When the cart backs into its dock, two sprung contacts press on two copper strips at its rear. Your part holds those strips and insulates them from the steel base plate.

Heights count from the plate's top, depths from its rear edge, widths from the centre line. The plate is 5 thick, with 6.6 mm holes at ±54, 10 mm in from the edge.

The strips are 100 x 16 x 4 with round ends, centred at heights 22 and 50. Their faces stand 8 mm out beyond the plate's edge, toward the dock. Each has two M4 x 40 countersunk screws at ±35, locked to the strip by a nut 3.2 high and 7 across flats. Cable lugs go on the inner ends, each between two more nuts. The cover's window is 132 wide and ends at height 64.

29 V, 30 A, 20 N on each strip, wet cleaning; 300 a year.

The part has to insulate, stay true when wet and hold a thread. Acetal does all three, but it burns readily (UL 94 HB), and a loose or dirty joint at 30 A can get hot enough to light it while the cart charges with nobody by. So the block is PVDF of class V-0, which does the same three and goes out by itself. It costs several times as much as acetal, but at 300 a year it is still milled from plate, with no tool to pay for. Scorched PVDF gives off hydrogen fluoride, so a burnt block is aired and handled with gloves.

The block is 130 x 63 x 28 mm and fills the cover's window with 1 mm to spare at each side and above. Its face stands 6 mm out beyond the plate's edge. Two pockets, 2 mm deep, locate the strips and leave them 2 mm proud of the block. There are 12 mm between the strips, and 14 mm from the lower one to the plate.

Behind each strip hole is a recess 12 mm wide and 4 mm deep. It swallows the nut that locks screw to strip, so current never depends on a joint squeezed through plastic that creeps.

Two M6 threads, 17 mm deep, are tapped from below. The contacts' 40 N tips the block with 1.4 N m, about 60 N per screw.

The model, in CadQuery:

```python
"""Charging block, milled from PVDF plate, UL 94 V-0. Drawn face up: X runs to the right as seen from behind the cart, Y is the height above the floor,
with the plate's top at 35, and Z points out of the rear from the block's back, 22 mm in from the plate's edge.
DOCK_Y and the depths in DOCK_SCREWS count from the cart's drive axle, 372 mm ahead of that edge."""

import cadquery as cq

CLEAR = {3: 3.4, 4: 4.5, 5: 5.5, 6: 6.6, 8: 9}
PITCH = {3: 0.5, 4: 0.7, 5: 0.8, 6: 1, 8: 1.25}


def pair(x, y):
    return [(x, y), (-x, y)]


PLATE_Z = 30
PLATE_T = 5
PLATE_TOP = PLATE_Z + PLATE_T
DOCK, DOCK_Y, DOCK_SCREWS = (130, 63, 28), 350, pair(54, 362)
DOCK_THREAD = 17
STRIP, STRIP_Z, STRIP_SCREW_X, STRIP_SUNK = (100, 16, 4), (57, 85), 35, 2
NUT_ROOM = (12, 4)


def tapped(d, place, depth):
    """Blind threads: the full size to depth, and the tap drill three pitches further."""
    core = (d - PITCH[d]) / 2
    floor = depth + 3 * PITCH[d]
    return (
        cq.Workplane("XY", origin=place)
        .polyline([(0, 0), (d / 2, 0), (d / 2, depth), (core, depth), (core, floor), (0, floor + 0.6 * core)])
        .close()
        .revolve(360, (0, 0), (0, 1))
    )


STRIP_SCREWS = [p for z in STRIP_Z for p in pair(STRIP_SCREW_X, z)]

dock = (
    cq.Workplane("XY", origin=(0, PLATE_TOP, 0))
    .box(*DOCK, centered=(True, False, False))
    .edges("|Z and >Y")
    .fillet(6)
    .faces(">Z")
    .workplane(origin=(0, 0, 0))
    .pushPoints([(0, z) for z in STRIP_Z])
    .slot2D(STRIP[0] + 0.6, STRIP[1] + 0.6)
    .cutBlind(-STRIP_SUNK)
    .faces(">Z")
    .workplane(offset=-STRIP_SUNK, origin=(0, 0, 0))
    .pushPoints(STRIP_SCREWS)
    .cboreHole(CLEAR[4], *NUT_ROOM)
)
for x, y in DOCK_SCREWS:
    dock = dock.cut(tapped(6, (x, PLATE_TOP, y - DOCK_Y), DOCK_THREAD))

result = dock
```
